- Holds two plastic fuel tanks down in their tray; a full tank weighs about 15 kg.
- Datum: centre of the bolting face; x right, y back.
- Four M6 bolts at x = ±96, y = ±252.
- Tank roofs lie 7 mm below the bolting face. Two soft foam strips, 16 x 400 mm and 10 mm thick when free, fill that gap along y, centred at x = -102 and 88.
- Fittings stand up through the part: allow 24 mm across at (-11, -40) and (-11, 180); 16 mm at (-76, -70) and (-76, 150).
- Tanks can shift 8 mm in x and 14 mm in y before the tray stops them. No fitting may be struck.
- Filler caps begin at x = -155; the engine's foot at y = -279; a bracket at x = 114, behind y = 233.
- Road shocks of 0.5 g, fuel, rain. 1,000 a year.

The foam does the pressing, so the clamp can be a flat plate. I make it from 3 mm mild steel, laser cut without any bend and powder coated. It measures 222 x 532 mm with 10 mm corners, which puts 14 to 15 mm of metal outside the bolt centres and clears the rear bracket by 3 mm.

The openings decide the rest. Each fitting gets its own window with 10 mm of room each way in x and 16 mm in y: 44 x 56 mm for the large ones, 36 x 48 mm for the small. The tray stops a tank at 8 and 14 mm, so 2 mm always remain. Separate windows leave a 25 mm web between neighbours in x, and a 17 mm strip along the left edge to back the foam there.

The four bolt holes are 6.6 mm.

The model, in CadQuery:

```python
"""Tank clamp."""

import cadquery as cq

SIDES = (-1, 1)
PLATE = 3
TANK_X = -305
TRAY_Y = 184
TANK_PITCH = 220
TOP_PORT = (55, 70)
PICKUP = (-10, 40)
TANKS = [(TANK_X, TRAY_Y + side * TANK_PITCH / 2) for side in SIDES]
TRAY_OVER = 532
CLAMP_X, CLAMP_W = -239, 222
VALVE_D, COCK_D, FITTING_ROOM = 24, 16, (10, 16)  # room each way in the clamp's windows: the tray stops even a tank 1 % small first, within 8 and 14
TRAY_BOLTS = [(CLAMP_X + i * 96, TRAY_Y + j * 252) for i in SIDES for j in SIDES]


def moved(spots, by):
    return [(x + by[0], y + by[1]) for x, y in spots]


def rounded_plate(width, height, radius):
    return (
        cq.Workplane("XY")
        .rect(width, height)
        .extrude(PLATE)
        .edges("|Z")
        .fillet(radius)
    )


part = rounded_plate(CLAMP_W, TRAY_OVER, 10)

for port, d in [(TOP_PORT, VALVE_D), (PICKUP, COCK_D)]:
    window = rounded_plate(d + 2 * FITTING_ROOM[0], d + 2 * FITTING_ROOM[1], d / 2)
    for x, y in moved(moved(TANKS, port), (-CLAMP_X, -TRAY_Y)):
        part = part.cut(window.translate((x, y, 0)))

result = (
    part.faces(">Z")
    .workplane(origin=(0, 0, PLATE))
    .pushPoints(moved(TRAY_BOLTS, (-CLAMP_X, -TRAY_Y)))
    .hole(6.6)
)
```
